A release bar tilts by 5.5° on top of a water container each time that is taken out of its robot, and needs an axle; 50,000 a year are to be made. Measured along the axle from its middle, two fixed lugs with holes of 2.15 mm lie from 8 to 12 mm on each side, the bar's open cradles click on from 12.2 to 18.2 mm, and the bar's end walls stand at 19.3 mm. When the robot is held nose up, the full container of about 1 kg hangs from the bar's hooks and, with a jolt, puts about 20 N on the axle; spilled water reaches it too.

Spilled water rules out plain steel, so the pin is stainless 304 wire, 2 mm thick, which turns freely in the 2.15 mm holes. Each side carries 10 N about 3.2 mm outside its lug, which bends the wire with 10 × 3.2 / 0.785 = 41 MPa, well within what it stands.

At 38 mm long it passes through both cradles and ends 0.3 mm short of the bar's end walls. Those walls keep it in, so it needs no head, groove or clip. It is straightened, cut to length and chamfered by 0.3 mm at both ends, so that it threads through the lugs.

The part in build123d (millimetres):

```python
"""Bar pin. It runs along z from one end at 0, so its middle lies at z = 19."""

from build123d import *

DRAFT = 0.6
HINGE_PIN_D = 2
BAR_PIN_L = 38


def discs(d, *points):
    with BuildSketch() as sketch:
        with Locations(*(points or [(0, 0)])):
            Circle(d / 2)
    return sketch.sketch


def prisms(sketch, z0, z1, draft=DRAFT, on=Plane.XY):
    """Solids from the sketch at z0 to z1, narrowing toward z1 by the draft."""
    solids, way = [], Vector(0, 0, z1 - z0)
    for face in sketch.faces():
        solid = Solid.extrude(Pos(0, 0, z0) * face, way)
        if draft:
            solid = solid.draft([f for f in solid.faces() if abs(f.normal_at().Z) < 0.5], Plane((0, 0, z0), z_dir=way), draft)
        solids.append(on.location * solid)
    return solids


def pad(sketch, z0, z1, draft=DRAFT, on=Plane.XY):
    add(prisms(sketch, z0, z1, draft, on))


with BuildPart() as part:
    pad(discs(HINGE_PIN_D), 0, BAR_PIN_L, 0)
    chamfer(part.edges().filter_by(GeomType.CIRCLE), 0.3)

result = part.part
```
